One side plate of a walking robot's hip carrier. The carrier swings about a vertical shaft and holds the leg's pins. Measure x outward from the swing axis and z up from the lowest pin.

- Two knuckles bolt to the inner face at z = 1.35 and 80.45. Each has an M5 thread at x = 13 and two pressed-in 3 m6 dowels at x = 5 and 21, standing out 6 mm. Dowel pitch may be 0.02 mm off.
- Three pins cross at x = 40, z = 0, 55 and 78. Shanks are 7.97 mm; heads are 12.5 mm across and 4 mm high, and must not stand proud.
- A lever with two M4 clearance holes bolts to the outer face at x = 27 and 55, z = 9.65.
- Loads: 148 N from the top pin, 143 N at each knuckle, 188 N through the lever.
- Stay outboard of x = 0, to clear the chassis plates in a 20° swing.
- Indoor use with knocks and chips; 8 a year.

Everything bolts to one flat plate, so I mill it from 7.94 mm 6061-T6 and anodise it. The outline starts at x = 1 to clear the chassis and runs out to x = 70 behind the lever's front screw. A round lug of 18 mm radius surrounds the lowest pin.

Pin heads sink into 13 mm counterbores, 4.2 mm deep. After the chamfer, 3.3 mm of bore carries the shank: 148 / (7.97 × 3.3) = 5.6 MPa, which is little for this alloy.

The dowel holes are reamed to 3.03 mm. A 3 m6 dowel can measure 3.008, so a plain 3 mm hole could jam on it; 3.03 leaves at least 0.022 mm for the pitch error. These holes are plugged for anodising: a 10 µm coat would narrow them by about 0.01 mm and leave only 0.012 mm. The dowels only locate, while the M5 screws clamp. Their heads sit in counterbores 5.2 mm deep. The lever's M4 threads go right through the plate.

CAD program (CadQuery, mm):

```python
"""Near cheek, drawn flat. x is the brief's x; y is the height over the floor, so the brief's z = 0 lies at y = 126. The outer face is the top."""

import cadquery as cq

CLEAR = {3: 3.4, 4: 4.5, 5: 5.5, 6: 6.6}
LEAD_IN = 0.4
HIP_X = 40
LOWER_Z, UPPER_Z, TANG_Z = 126, 181, 204
PIN_HOLE = 8
PIN_SEAT = (13, 4.2)
BUSH_FLANGE = 1
END_PLAY = 0.1
CHEEK_T = 7.94
CHEEK_BACK, CHEEK_FRONT, CHEEK_CHIN, CHEEK_TOP, CHEEK_LUG = 1, 61, 70, 219, 18
KNUCKLE_T = 12.7
KNUCKLE_SCREW = 13
DOWEL = (3, 12)
KNUCKLE_DOWELS = (5, 21)
DOWEL_HOLE = DOWEL[0] + 0.03  # in the cheeks, which slip over the dowels that are pressed into the knuckles
SCREW_SEAT = (9.2, 5.2)  # counterbore for an M5 cap screw
LEVER_TOP = 142
LEVER_T = 12.7
LEVER_SCREWS = (27, 55)
BASE_TOP = 120
DECK_Z = 214
KNUCKLE_Z = (BASE_TOP + BUSH_FLANGE, DECK_Z - BUSH_FLANGE - 2 * END_PLAY - KNUCKLE_T)


def mouths(piece, diameter):
    """The rims of the piece's holes of that diameter."""
    return piece.edges("%CIRCLE").filter(lambda e: e.IsClosed() and abs(2 * e.radius() - diameter) < 0.01)


HIP_PINS = [(HIP_X, z) for z in (LOWER_Z, UPPER_Z, TANG_Z)]
CHEEK_SCREWS = [(KNUCKLE_SCREW, z + KNUCKLE_T / 2) for z in KNUCKLE_Z]
CHEEK_DOWELS = [(x, z + KNUCKLE_T / 2) for z in KNUCKLE_Z for x in KNUCKLE_DOWELS]
LEVER_HOLES = [(x, LEVER_TOP - LEVER_T / 2) for x in LEVER_SCREWS]

plate = (
    cq.Workplane("XY")
    .polyline([
        (CHEEK_BACK, KNUCKLE_Z[0]),
        (HIP_X, KNUCKLE_Z[0]),
        (HIP_X + 14, LOWER_Z - 11),
        (CHEEK_CHIN, 138),
        (CHEEK_CHIN, 160),
        (CHEEK_FRONT, 168),
        (CHEEK_FRONT, CHEEK_TOP),
        (CHEEK_BACK, CHEEK_TOP),
    ])
    .close()
    .extrude(CHEEK_T)
)
plate = plate.edges(cq.selectors.NearestToPointSelector((CHEEK_FRONT, CHEEK_TOP, CHEEK_T / 2))).fillet(12)
plate = plate.edges("|Z").filter(lambda e: 130 < e.Center().y < 170).fillet(8)
plate = plate.union(cq.Workplane("XY").center(HIP_X, LOWER_Z).circle(CHEEK_LUG).extrude(CHEEK_T))
plate = plate.edges("|Z").filter(lambda e: 10 < e.Center().x < HIP_X and e.Center().y < LOWER_Z).fillet(6)

plate = (
    plate.copyWorkplane(cq.Workplane("XY", origin=(0, 0, CHEEK_T)))
    .pushPoints(CHEEK_SCREWS)
    .cboreHole(CLEAR[5], *SCREW_SEAT)
    .pushPoints(HIP_PINS)
    .cboreHole(PIN_HOLE, *PIN_SEAT)
    .pushPoints(CHEEK_DOWELS)
    .hole(DOWEL_HOLE)  # reamed
    .pushPoints(LEVER_HOLES)
    .hole(4)  # M4
)
plate = mouths(plate, DOWEL_HOLE).edges("<Z").chamfer(LEAD_IN)
plate = mouths(plate, PIN_HOLE).edges(">Z").chamfer(LEAD_IN)

result = plate
```
